- Leads water through a pool cleaner's rear wall into a trailing hose and lets the owner throttle it.
- Datum: the wall's inner face and the outlet's axis; outward positive (mm).
- Wall: 2.3 thick, with a 16.6 hole and a slot 10.8 wide that reaches 12.1 below the axis. The piece goes in from inside.
- Two 4.2 × 13 screws from outside, 13 to each side of the axis.
- Inlet elbow, cemented: spigot 10 × 4.8, shoulder at −4, with a lug 2 wide and 1.4 high at the bottom.
- Hose: 10 bore, 15 outside, with a clamp 6 wide.
- Throttle: an M6 × 1 screw from below at +18, shank 17 long, round tip. Five turns must take it from open to a trickle.
- 0.9 bar, 6 L/min; the hose whips 25° each way and can pull 5 N.
- Sun, chlorine; 40,000 a year.

Everything outside the wall has to pass its hole, and that sets the shape. A 16 mm collar fills the hole. The screw's boss, 10.2 mm across and ending 11.5 mm below the axis, slips through the slot. A flange inside takes the hose's pull, and two bosses give each fixing screw 10.7 mm of hold.

The bore narrows to 5.8 mm at the throttle, less than the screw's 6 mm, so the round tip, seated on the far wall after 5 mm of travel, leaves only a trickle. Beyond that it tapers to 5.2 mm at the barb's tip, which gives the core its draft.

ASA stands the sun and cements to the elbow. A notch in the socket takes the lug and turns the elbow downward. The piece is pulled along its bore, but the barb's bead stands 0.2 mm proud of the neck behind it and would catch. So two slides, one drawn down and one up, form the boss and all else outside the wall. The M6 hole is then drilled and tapped. The barb is 15 mm long, with a 10.5 mm bead.

The model, in build123d:

```python
"""Tail barb; z points outward from the wall's inner face, x down."""

import math
from build123d import *

WALL = 2.3
DRAFT = 1
LEAST_DRAFT = 0.75
ELBOW_D = 12
ELBOW_SPIGOT_D = 10
ELBOW_SPIGOT_L = 5
ELBOW_REACH = 7
ELBOW_KEY_W, ELBOW_KEY_H = 2, 1.4  # it turns the elbow's barb downward
TAIL_COLLAR_D, TAIL_COLLAR_L = 16, 8
TAIL_BODY_D = 13
TAIL_BODY_L = 27
TAIL_EAR = 13
TAIL_ELBOW = 11
TAIL_BORE = 7
TAIL_SCREW_AT = 18
TAIL_SCREW_D = 6
TAIL_KNOB_D = 10
TAIL_BOSS_H = 11.5
TAIL_SEAT_D = 5.8
TAIL_ID = 10
TUBE_ID = 9.5
NIPPLE_L = 15
PILOT_D = 3.4
BOSS_D = 8.6
SHORT_SCREW_L = 13


def tan(degrees):
    return math.tan(math.radians(degrees))


def outline(points):
    """A face through (x, y) corners; a third number rounds that corner."""
    corners = [Vector(p[0], p[1]) for p in points]
    runs = []
    for k, point in enumerate(points):
        here, before, after = corners[k], corners[k - 1], corners[(k + 1) % len(points)]
        if len(point) < 3 or point[2] <= 0:
            runs.append([here])
            continue
        back, on = (before - here).normalized(), (after - here).normalized()
        half = math.radians(back.get_angle(on)) / 2
        leg, sag = point[2] / math.tan(half), point[2] / math.sin(half) - point[2]
        runs.append([here + back * leg, here + (back + on).normalized() * sag, here + on * leg])
    edges = []
    for run, following in zip(runs, runs[1:] + runs[:1]):
        if len(run) == 3:
            edges.append(Edge.make_three_point_arc(*run))
        if (run[-1] - following[0]).length > 1e-6:
            edges.append(Edge.make_line(run[-1], following[0]))
    return Face(Wire(edges))


def handedness(points):
    """1 if the corners run anticlockwise, else -1."""
    return math.copysign(1, sum(a[0] * b[1] - a[1] * b[0] for a, b in zip(points, points[1:] + points[:1])))


def rectangle(x0, x1, y0, y1, r=0):
    return [(x, y, r) if r else (x, y) for x, y in ((x0, y0), (x1, y0), (x1, y1), (x0, y1))]


def block(shape, wide, narrow, draft=DRAFT, plane=Plane.XY, mode=Mode.ADD):
    """Extrudes an outline from the level "wide" of a plane to the level "narrow", with draft."""
    way = math.copysign(1, narrow - wide)
    start = plane.offset(wide)
    if isinstance(shape, list):
        shape = [(p[0], way * p[1], *p[2:]) for p in shape]
        shape = outline(shape if handedness(shape) > 0 else shape[::-1])
        start = Plane(start.origin, plane.x_dir, plane.z_dir * way)
    return extrude(start * shape, abs(narrow - wide), dir=plane.z_dir * way, taper=draft, mode=mode)


def spin(profile, plane=Plane.XY, mode=Mode.ADD, arc=360):
    """Revolves a (radius, height) outline about the normal of a plane."""
    face = Plane(plane.origin, plane.x_dir, -plane.y_dir) * (outline(profile) if isinstance(profile, list) else profile)
    return revolve(face, Axis(plane.origin, plane.z_dir), arc, mode=mode)


def peg(at, d, wide, narrow, draft=LEAST_DRAFT, plane=Plane.XY, mode=Mode.ADD):
    """A round boss, d across at the level "wide", with draft toward the level "narrow"."""
    axis = Plane(plane.from_local_coords((*at, 0)), plane.x_dir, plane.z_dir)
    return spin([(0, wide), (d / 2, wide), (d / 2 - abs(narrow - wide) * tan(draft), narrow), (0, narrow)], axis, mode)


def bore(at, d, mouth, end, draft=0, plane=Plane.XY):
    return peg(at, d, mouth, end, draft, plane, Mode.SUBTRACT)


def nipple(plane, root=0, hose_bore=TUBE_ID):
    """A barb for a vinyl hose."""
    r = hose_bore / 2
    spin([(0, root), (r + 0.25, root), (r + 0.05, NIPPLE_L - 4.5), (r + 0.27, NIPPLE_L - 4), (r - 0.4, NIPPLE_L), (0, NIPPLE_L)], plane)


TAIL_EARS = [(0, -TAIL_EAR), (0, TAIL_EAR)]
EAR_DEPTH = SHORT_SCREW_L - WALL


def downward(z, drop=0):
    return Plane((drop, 0, z), (0, 0, -1), (1, 0, 0))


def elbow_socket(z, bore_d):
    """The inner end of the water way, with the socket in which the elbow is cemented."""
    return [(bore_d / 2, z + ELBOW_SPIGOT_L), (ELBOW_SPIGOT_D / 2 + 0.03, z + ELBOW_SPIGOT_L), (ELBOW_SPIGOT_D / 2 + 0.13, z)]


def elbow_key(z, play=0):
    """The lug on an elbow's shoulder; with play, the notch for it in a socket that begins at z."""
    half, reach = ELBOW_KEY_W / 2 + play, ELBOW_D if play else ELBOW_D / 2 - 0.3
    block(rectangle(ELBOW_SPIGOT_D / 2 - 0.5, reach, -half, half), z - 0.2, z + ELBOW_KEY_H + play, 0, mode=Mode.SUBTRACT if play else Mode.ADD)


def ears(places, web_depth):
    for x, y in places:
        peg((x, y), BOSS_D, 0, -EAR_DEPTH, DRAFT)
        block(rectangle(0, math.hypot(x, y), -1.3, 1.3), 0, -web_depth, DRAFT, Plane.XY.rotated((0, 0, math.degrees(math.atan2(y, x)))))
    for at in places:
        bore(at, PILOT_D + 0.15, 0, -EAR_DEPTH, LEAST_DRAFT)


def tail_bore():
    tip, end = TAIL_BODY_L + NIPPLE_L, ELBOW_REACH - TAIL_ELBOW
    seat = [(TAIL_SEAT_D / 2 - (z - TAIL_SCREW_AT) * tan(LEAST_DRAFT), z) for z in (tip, TAIL_SCREW_AT - TAIL_SCREW_D)]
    return spin([(0, tip), *seat, *elbow_socket(end, TAIL_BORE + 0.7), (0, end)], Plane.XY.rotated((0, 0, 135)), Mode.SUBTRACT)


r, end = TAIL_BODY_D / 2, ELBOW_REACH - TAIL_ELBOW
with BuildPart() as barb:
    peg((0, 0), TAIL_BODY_D + 0.3, 0, TAIL_BODY_L)
    peg((0, 0), TAIL_COLLAR_D, 0, TAIL_COLLAR_L, DRAFT)
    nipple(Plane.XY.offset(TAIL_BODY_L), -1, TAIL_ID)
    block([(-r - 3, 0, 9), (0, -TAIL_EAR - 5.5, 3), (r + 3, 0, 9), (0, TAIL_EAR + 5.5, 3)], 0, -WALL, DRAFT)
    peg((0, 0), ELBOW_SPIGOT_D + 4.4, 0, end, DRAFT)
    ears(TAIL_EARS, -end - 0.5)
    peg((0, 0), TAIL_KNOB_D + 0.2, 0, TAIL_BOSS_H, DRAFT, downward(TAIL_SCREW_AT))
    tail_bore()
    elbow_key(end, 0.1)
    bore((0, 0), TAIL_SCREW_D, TAIL_BOSS_H + 1, 0, plane=downward(TAIL_SCREW_AT))  # M6

result = barb.part
```
